This conductor takes battery plus from a neighbouring module's stud to one end of the main fuse. Datum: centre of the neighbour's M8 stud, x toward the fuse, y up the wall, mm.

- Carries 1000 A continuously, in a 40 °C locker.
- The neighbour's flat pad runs from x -10 to 12. From there the conductor passes through a soft collar made for a 30 x 8 section, centred on y 0.
- Fuse stud M8 at (55, -30.5), washer 16 across.
- Supply lead stud M6 at (59.5, -8.5).
- Holding screw 3.5 mm at (43, 7).
- All bolt heads and supports touch the underside in one plane, level with the neighbour's pad.
- Stay above y -45, to clear the base's plastic fence for the leads, whose ribs reach up to y -45.9. The minus pole begins at y -73.
- M8 nuts are tightened to 14 N·m; the free end may be pushed with 100 N.
- 10,000 a year.

All seats share one plane, so a flat L does the job without a bend or an extra joint. It is notched and cropped from 8 mm copper strip, 57.5 mm wide like the piece, then tinned for the bolted contacts.

The long arm keeps the collar's 30 x 8 section: 240 mm², 4.2 A/mm² at 1000 A. The leg to the fuse is 23 mm wide, which carries the whole 16 mm washer and leaves 184 mm². Outside the bolted joints, the tightest place is from the inner corner past the M6 hole: 142 mm², 7.0 A/mm², but only over a few millimetres. The bar still runs hot: at 1000 A, with 480 mm² of cable on each side, it reaches about 105 °C in a room at 25 °C. That is 80 K of rise, so about 120 °C in the locker. Both figures leave out the fuse's own heat, which comes in through the leg and drives them higher. The collar, the supports and the leads' insulation must stand more than that, which rules out PVC and the usual TPE. So 1000 A in the locker is not yet proven: the bar's temperature must be measured at 40 °C with the fuse fitted, and held against what these parts are rated for.

The leg stops at y -42.5. The neighbour's stud gets a 9 mm hole for play between modules, the fuse bolt 8.5 mm. Holes are drilled in a jig, since the 4 and 6.4 mm ones are narrower than the copper is thick.

The model, in build123d:

```python
"""Positive input bar.

The origin is the module's middle, with the bar's underside at z 0.
The brief's datum, the neighbour's stud, lies at (-98, 48); x and y run the same way.
"""

from build123d import *

BAR_W = 30
BAR_T = 8
PLUS_Y = 48
TONGUE_END = -108
LINK_X, MODULE_PITCH = 55, 153
TONGUE_X = LINK_X - MODULE_PITCH
GAP_X, GAP_W = -11.5, 44
LEG_W, LEG_END = 23, 5.5
FUSE_X, FUSE_Y, FUSE_PITCH = -12.25, 17.5, 61.5  # strip holder 61, studs M8: takes fuses made for 61 and for 62
TAP_Y, TAP_PITCH = 39.5, 54  # studs M6 for the supply lead and the fuse sense lead
M8_HOLE = 8.5
M6_HOLE = 6.4
SCREW_HOLE = 4
TONGUE_HOLE = 9
PLUS_TONGUE = (TONGUE_X, PLUS_Y)
FUSE_IN, FUSE_OUT = [(FUSE_X + s * FUSE_PITCH / 2, FUSE_Y) for s in (-1, 1)]
TAP_IN, TAP_OUT = [(GAP_X + s * TAP_PITCH / 2, TAP_Y) for s in (-1, 1)]
GAP_IN = GAP_X - GAP_W / 2
PLUS_IN_SCREWS = [(-55, 55)]


def flat_strip(x0, x1, y0, y1):
    with BuildPart(mode=Mode.PRIVATE) as strip:
        with BuildSketch(), Locations((x0, y0)):
            Rectangle(x1 - x0, y1 - y0, align=Align.MIN)
        extrude(amount=BAR_T)
    return strip.part


with BuildPart() as bar:
    add(flat_strip(TONGUE_END, GAP_IN, PLUS_Y - BAR_W / 2, PLUS_Y + BAR_W / 2))
    add(flat_strip(GAP_IN - LEG_W, GAP_IN, LEG_END, PLUS_Y - BAR_W / 2))
    for d, places in ((TONGUE_HOLE, [PLUS_TONGUE]), (M8_HOLE, [FUSE_IN]), (M6_HOLE, [TAP_IN]), (SCREW_HOLE, PLUS_IN_SCREWS)):
        with Locations(*places):
            Hole(d / 2)

result = bar.part
```
